- Fills the 3 mm gap between a vehicle's aluminium plate and the printed foot of a ducted thruster.
- Datum: the foot's centre, with y toward the thruster's outlet.
- Four M3 screws pass from the plate into the foot, on a 19 mm circle at 0, 90, 180 and 270 degrees.
- The foot's contact face reaches 14.5 mm from the centre.
- The plate ends in a round lobe of 25 mm radius about the same centre. Inboard, a window in the plate comes within 23.1 mm of that centre.
- The duct's outlet face is at y = 17; the part may not stand out beyond it.
- Load: 25 N of thrust, 50 mm above the foot, in either direction.
- Always wet, in fresh or salt water. 80 a year.

A flat spacer with four holes is a sheet part. Acetal of 3 mm gives the thickness without machining, keeps its size in water and cuts cleanly on a laser.

The outline is a 47 mm disc. It covers the foot's whole contact face and stays 1.5 mm inside the plate's lobe, so no edge stands out past the plate's outline. Only at the plate's window does it overhang, by 23.5 − 23.1 = 0.4 mm; the foot presses no farther out than 14.5 mm, so the pad is backed wherever it bears load. On the outlet side it is cut straight at 17 mm, flush with the duct.

The thrust's moment is 25 × 50 = 1,250 N mm. The screws and the foot's edge carry it, and the pad only sees compression. The holes are 3.4 mm, so the screws find the foot's threads without the pad having to be lined up exactly.

The model, in CadQuery:

```python
"""Thruster pad."""

import math
import cadquery as cq

CLEAR = {2: 2.4, 2.5: 2.9, 3: 3.4, 4: 4.5}  # clearance holes
PAD_T = 3
PAD_D = 47
DUCT_FOOT_Z = 28
FOOT_CIRCLE = 19
DUCT_L = 45

FLAT_Y = DUCT_L - DUCT_FOOT_Z
FLAT_X = math.sqrt((PAD_D / 2) ** 2 - FLAT_Y**2)

result = (
    cq.Workplane("XY")
    .moveTo(-FLAT_X, FLAT_Y)
    .threePointArc((0, -PAD_D / 2), (FLAT_X, FLAT_Y))
    .close()
    .polarArray(FOOT_CIRCLE / 2, 0, 360, 4)
    .circle(CLEAR[3] / 2)
    .extrude(PAD_T)
)
```
